A burette's piston rod must not turn, or the coupling slot at its foot will miss the drive when the liquid unit is slid on. This part holds the rod's angle while the rod moves 51 mm up and down at 2.5 mm/s; only slight friction tries to twist it.

Distances are radii from the rod's axis. The rod is 16 mm in diameter and has a lengthwise keyway 3.2 mm wide, with its floor at 6 mm. An aluminium post surrounds it, from 8.25 to 22.25 mm, with a radial M4 hole countersunk at 90° to 8 mm across. With this part in it, the post is pushed up through a hole 44.8 mm in diameter in a plastic carrier, so nothing may stand out. A cover that is lowered over it later stays 24 mm from the axis. The part comes out with a common screwdriver when the piston is cleaned. 2,000 a year, in a place where reagent can drip.

The job combines a smooth key with a screw that sets its own depth. Turned stainless 303 does both. Water doesn't rust it, but acids and chlorides pit it, so a pitted pin is replaced when the piston is cleaned.

The tip is 3 mm across, which leaves 0.1 mm on each side of the keyway. The whole pin is 15.65 mm long. Its 90° head, 7.2 mm across, seats in the countersink, and the tip then stops at a radius of 6.3 mm, 0.3 mm over the keyway's floor. However hard it is tightened, it can't clamp the rod.

The plain tip is 2.4 mm long, so the M4 thread starts at a radius of 8.7 mm, outside the post's bore, and never rubs on the rod. A relief 3 mm across under the head lets the cone seat fully.

The head's flat face lies at a radius of 21.95 mm in its middle, 0.3 mm deeper than the post's surface. Level with the post, it would put the edge at a radius of 22.54 mm. That is 0.14 mm too far out for the carrier's hole, whose radius is 22.4 mm; even with the post pushed to the other side, only 0.01 mm would be left. At its lower height the edge lies at 22.24 mm, inside the post. The head has a slot 1 mm wide and 1 mm deep.

The part in CadQuery (millimetres):

```python
"""Guide pin; z = 0 is its tip, 6.3 from the rod's axis, and z points outward."""

import cadquery as cq

ROD_D = 16
GUIDE_PIN_D = 3
KEYWAY = (3.2, 2)
GUIDE_PIN_SINK, GUIDE_PIN_SLOT = 8, (1, 1)  # it is an M4 screw, whose sunk head stops it 0.3 over the keyway's floor
POST_D = 44.5
GUIDE_PIN_Y = ROD_D / 2 - KEYWAY[1] + 0.3
GUIDE_PIN_RIM = POST_D / 2 - GUIDE_PIN_Y  # height of the countersink's rim
GUIDE_PIN_L = GUIDE_PIN_RIM - 0.3  # the head's flat face lies lower, so that its edge stays inside the round post
GUIDE_PIN_THREAD = (2.4, GUIDE_PIN_RIM - 3.5)
GUIDE_PIN = [(GUIDE_PIN_D - 0.6, 0), (GUIDE_PIN_D, 0.3), (GUIDE_PIN_D, GUIDE_PIN_THREAD[0]), (4, GUIDE_PIN_THREAD[0] + 0.5), (4, GUIDE_PIN_THREAD[1]), (GUIDE_PIN_D, GUIDE_PIN_THREAD[1]),
             (GUIDE_PIN_D, GUIDE_PIN_RIM - 2), (GUIDE_PIN_SINK - 4, GUIDE_PIN_RIM - 2), (GUIDE_PIN_SINK - 0.8, GUIDE_PIN_RIM - 0.4), (GUIDE_PIN_SINK - 0.8, GUIDE_PIN_L)]


def turned(outer):
    """A turned blank."""
    profile = [(0, outer[0][1])] + [(d / 2, z) for d, z in outer] + [(0, outer[-1][1])]
    return cq.Workplane("XZ").polyline(profile).close().revolve(360, (0, 0, 0), (0, 1, 0))


slot = (
    cq.Workplane("XY", origin=(0, 0, GUIDE_PIN_L))
    .rect(GUIDE_PIN_SINK, GUIDE_PIN_SLOT[0])
    .extrude(-GUIDE_PIN_SLOT[1])
)
guide = turned(GUIDE_PIN).cut(slot)

result = guide
```
